On deck our underwater vehicle stands on two runners, so we need two a year. Datum: the forward pair of fixing points and the hull's flat underside.

Each runner is held at two rings by pairs of M10 threads, 32 apart across the hull. The second pair lies 1,606 aft of the first. The rings' faces run from -57 to +13 and from 1,593 to 1,663, flush with a plastic belly cover that can only come off once the runner is gone.

The lower fins reach 104 below the underside at full helm and must not touch the deck. Keep the runner under 160 high and 90 wide.

The forward ring puts up to 17 kN on one runner in a seaway. The runner slides on steel decks, and goes from 40 °C there to 2 °C and 610 bar at depth.

HDPE slides on steel, takes knocks and weighs slightly less than the water it displaces. A bar of 70 x 140, sawn from slab, leaves 36 mm under the fins. Its ends slope by 14 mm.

It is 1,690 long and covers 47 mm of the forward ring. Less the two screw holes, 17,000 N on 2,960 mm² is 5.7 MPa, well under HDPE's yield.

Between its fixings the plastic shrinks about 13 mm at depth and grows up to 6 mm in the heat. Bolted hard at both ends, it would load the screws sideways. So the forward holes are round, and the aft ones are slots with 22 mm of travel: 15 one way and 7 the other.

All four are sunk 90 from the sole, so the heads stay off the deck and 50 mm of plastic remains above them. The 14.5 mm holes take steel sleeves, on which the aft end slides.

The model, in CadQuery:

```python
"""Skid. Keeps the lower fins off the deck at full helm; it comes off before the belly cover does. Its forward end is fixed, and its aft end slides on two sleeves.
The origin is the middle of its top face, on the hull's underside and 811 aft of the forward pair of screws; y runs aft and z up."""

import cadquery as cq

AXIS_Z = 615
HALF_H = 475
MIDDLE, STERN = 1685, 3335
SIDES = (1, -1)
SKID_W = 70
SKID_SCREW_X = 16
SKID_SCREW_Y = 22
SKID_SUNK = 90
SKID_SLEEVE, SKID_SHRINK, SKID_SWELL = 14, 15, 7  # polyethylene shrinks 13.4 between its feet at 6000 m and 2 C, and grows 6.3 at 45 C
SKID_H = AXIS_Z - HALF_H

SKID_FEET = MIDDLE + SKID_SCREW_Y, STERN - SKID_SCREW_Y

SKID_L, SKID_RAMP, SKID_FRAME_Y = STERN - MIDDLE + 40, 14, (MIDDLE + STERN) / 2 + 8

fixed, sliding = ([(s * SKID_SCREW_X, y - SKID_FRAME_Y) for s in SIDES] for y in SKID_FEET)
skid = (
    cq.Workplane("YZ")
    .polyline([(-SKID_L / 2, 0), (SKID_RAMP - SKID_L / 2, -SKID_H), (SKID_L / 2 - SKID_RAMP, -SKID_H), (SKID_L / 2, 0)])
    .close()
    .extrude(SKID_W / 2, both=True)
)
for wide, way in ((24, -1), (SKID_SLEEVE + 0.5, 1)):
    skid = skid.cut(
        cq.Workplane("XY", origin=(0, 0, SKID_SUNK - SKID_H))
        .pushPoints(fixed)
        .circle(wide / 2)
        .pushPoints([(x, y + (SKID_SHRINK - SKID_SWELL) / 2) for x, y in sliding])
        .slot2D(SKID_SHRINK + SKID_SWELL + wide, wide, 90)
        .extrude(way * SKID_H)
    )

result = skid
```
